- Seals a small service hatch in the side of a robot's cast base to IP54.
- The hatch is a flat steel lid, 76 x 116 mm, with corners of 6 mm radius.
- The opening behind it is 48 x 88 mm, with corners of 4 mm radius, on the same centre.
- Four M4 screws on a 62 x 102 mm rectangle pass through the joint.
- The wall stays as cast and may lie 0.5 mm high or low. The screws are set so that the lid stands 2.6 mm off its nominal face.
- The hatch is opened now and then to change a battery.
- 5 to 40 °C; 300 a year.

A rough wall that wanders by 0.5 mm rules out thin rubber sheet, which can't follow it. Closed-cell foam can, and it doesn't soak up water.

At 4 mm thick and a gap of 2.6 the foam is squeezed by 35 %. Where the wall lies high the gap is 2.1 and the squeeze 48 %; where it lies low, 3.1 and 22 %. It still seals at one end and isn't crushed flat at the other.

The frame follows the lid outside and the opening inside, which makes it 14 mm wide. The screw holes, 4.5 mm, sit in the corners, 7 mm in from both outer edges, so 4.75 mm of foam stays between each hole and those edges, and 9.3 mm between it and the window. One steel-rule die cuts outline, window and holes in a single stroke.

The model, in CadQuery:

```python
"""Hatch gasket."""

import cadquery as cq

CLEAR = {3: 3.4, 4: 4.5, 5: 5.5, 6: 6.6, 8: 9, 10: 11, 12: 13.5, 16: 18}
HATCH = (76, 116)
HATCH_OPENING = (48, 88)
HATCH_HOLES = (62, 102)
HATCH_SHEET = 4


def sheet(width, height, thickness, r):
    """A flat cut piece with rounded corners."""
    return cq.Workplane("XY").rect(width, height).extrude(thickness).edges("|Z").fillet(r)


result = (
    sheet(*HATCH, HATCH_SHEET, 6)
    .cut(sheet(*HATCH_OPENING, HATCH_SHEET, 4))
    .faces(">Z")
    .workplane(origin=(0, 0, HATCH_SHEET))
    .rect(*HATCH_HOLES, forConstruction=True)
    .vertices()
    .hole(CLEAR[4])
)
```
